- Steadies the free end of a lead screw that moves a nozzle arm. The motor at the other end takes the thrust.
- Datum: the screw's axis, 22 mm above a flat aluminium bed.
- The screw is 8 mm in diameter and turns at up to 600 rpm. It runs in a 688 ball bearing (8 × 16 × 5 mm).
- The bed is 8 mm thick. It has two 4.5 mm holes, 8 mm either side of the axis, and between them a 3 mm dowel that stands 3 mm proud.
- A carriage plate passes alongside, 13 mm from the axis.
- A hose sweeps up to 20 mm short of the screw's end; the block must stay beyond it.
- Load: part of the screw's 131 g, and its whip.
- Dry, inside a tower; 300 a year.

The load is tiny, so the gaps decide the shape. The carriage plate allows 13 mm beside the axis: the block is 24 mm wide and leaves 1 mm. It is 12 mm thick, which fits between the hose and the screw's end.

The bearing sits in a 15.99 mm bore, 5 mm deep, a light press on its 16 mm ring. A 14 mm hole runs on through the block: it leaves a shoulder for the outer ring and clears the screw. Above the seat 4 mm of metal remain.

The foot is faced at 22 mm from the axis, which sets the screw's height. A 3.1 mm hole drops over the dowel and places the block sideways. Two M4 threads, 9.5 mm deep, take screws from below the bed, because there is no room for a flange beside the passing plate.

6061 flat bar is sawn to length and milled.

The part in build123d (millimetres):

```python
"""Bearing block."""

from build123d import *

SCREW_UP = 22
FOOT_SCREW_Y = 8
STEADY = (12, 24, 34)
STEADY_BEARING = (8, 16, 5)
STEADY_SEAT = 15.99
STEADY_BORE = 14
DOWEL_SOCKET = (3.1, 4)
PITCH = {2: 0.4, 3: 0.5, 4: 0.7, 5: 0.8, 6: 1, 8: 1.25}
HIGH = (Align.CENTER, Align.CENTER, Align.MAX)
CUT = Mode.SUBTRACT
RIGHT = (1, 0, 0)
BACK = (0, 1, 0)
FRONT = (0, -1, 0)


def facing(origin, way, across=None):
    """A place whose z points the given way."""
    return Location(Plane(origin, x_dir=across or (BACK if way[0] else RIGHT), z_dir=way))


def holes(places, d, depth):
    """Holes that go down from each place."""
    with Locations(*places):
        Cylinder(d / 2, depth, align=HIGH, mode=CUT)


def tapped(places, d, depth, pitch=None):
    """Blind threads, with their tap drill 2.5 pitches deeper."""
    pitch = pitch or PITCH[d]
    holes(places, d, depth)
    holes(places, round(d - pitch, 1), depth + 2.5 * pitch)


def on_front(points, y=0):
    return [facing((x, y, z), FRONT) for x, z in points]


def screw_block(size, dowels):
    """A block that stands on the bed, with two threads and its dowels' holes in its foot; the lead screw runs along z, and y points up."""
    thick, width, height = size
    with Locations((0, -SCREW_UP, 0)):
        Box(width, height, thick, align=(Align.CENTER, Align.MIN, Align.MIN))
    tapped(on_front([(i * FOOT_SCREW_Y, thick / 2) for i in (-1, 1)], -SCREW_UP), 4, 9.5)
    holes(on_front([(x, thick / 2) for x in dowels], -SCREW_UP), *DOWEL_SOCKET)


thick = STEADY[0]
with BuildPart() as block:
    screw_block(STEADY, (0,))
    holes([Pos(0, 0, thick)], STEADY_BORE, thick)
    holes([Pos(0, 0, thick)], STEADY_SEAT, STEADY_BEARING[2])

result = block.part
```
